Inside a robot gear, a thin-walled toothed cup is bolted to the output flange. We need the piece under the bolt heads that spreads their force and centres the cup.

Datum is the inner face of the cup's boss, heights toward the output. The boss is 54 mm across and 2.7 mm thick, with a 26 mm bore. Outside the boss the cup's floor is a 0.45 mm diaphragm that flexes twice per input turn and must not be pinched. Above the boss lie a 0.2 mm friction shim and the output flange, also bored 26 mm. Eight M8 bolts on a 40 mm circle, first at 22.5°, clamp with about 20 kN each; their heads are 13 mm across. Grease must not escape through the 26 mm bore. There are 20 mm free below the datum, bolt heads included.

Order quantity: 10,000 a year.

There is no race, no teeth and no sliding here, so plain C45 is enough, turned and drilled. Under each head the pressure is 20,000/(π/4 × (13² - 9²)) = 290 MPa, which this steel bears.

The plate is 4 mm thick and 55 mm across. Its upper rim is rounded by 0.5 mm, so flat contact ends exactly under the boss's 54 mm edge. Beyond that the diaphragm bends away freely instead of over a sharp corner.

A spigot of 25.97 mm rises 5.7 mm through the boss and shim and 2.8 mm into the flange. With 0.03 mm of play it lines up both bores. I leave the centre solid, which shuts the bore against grease without another cap. The 9 mm bolt holes keep 2.5 mm of metal to the spigot and 3 mm to the rim. With 8 mm heads below, it uses 12 of the 20 mm of room.

CAD program (CadQuery, mm):

```python
"""Cup 32 clamp ring. z points toward the output, and the datum, the inner face of the cup's boss, lies at z = 31.3."""

import cadquery as cq

SLIP = 0.03  # on the diameter: off a spigot
EDGE = 0.5
FINE = 0.3
CLEAR = {2: 2.4, 2.5: 2.9, 3: 3.4, 4: 4.5, 5: 5.5, 6: 6.6, 8: 9.0}  # ISO 273, medium

# Cup 32
boss_d, boss, boss_top = 54, 2.7, 34
output_bore, clamp = 26, 4
boss_screws = dict(d=40, count=8, size=8, start=22.5)
CLAMP_PILOT = 3  # a clamp ring's spigot rises this far over the boss, through the shim and into the output flange

clamp_face = boss_top - boss - clamp  # where the boss bolts' heads bear
spigot, rim, floor, top = (output_bore - SLIP) / 2, boss_d / 2 + EDGE, boss_top - boss, boss_top + CLAMP_PILOT

result = (
    cq.Workplane("XY", origin=(0, 0, clamp_face))
    .circle(rim).extrude(clamp)
    .faces("<Z").edges().chamfer(FINE)
    .faces(">Z").edges().fillet(EDGE)
    .faces(">Z").workplane()
    .circle(spigot).extrude(top - floor)
    .faces(">Z").edges().chamfer(FINE)
    .faces(">Z").workplane()
    .polarArray(boss_screws["d"] / 2, boss_screws["start"], 360, boss_screws["count"])
    .hole(CLEAR[boss_screws["size"]])
)
```
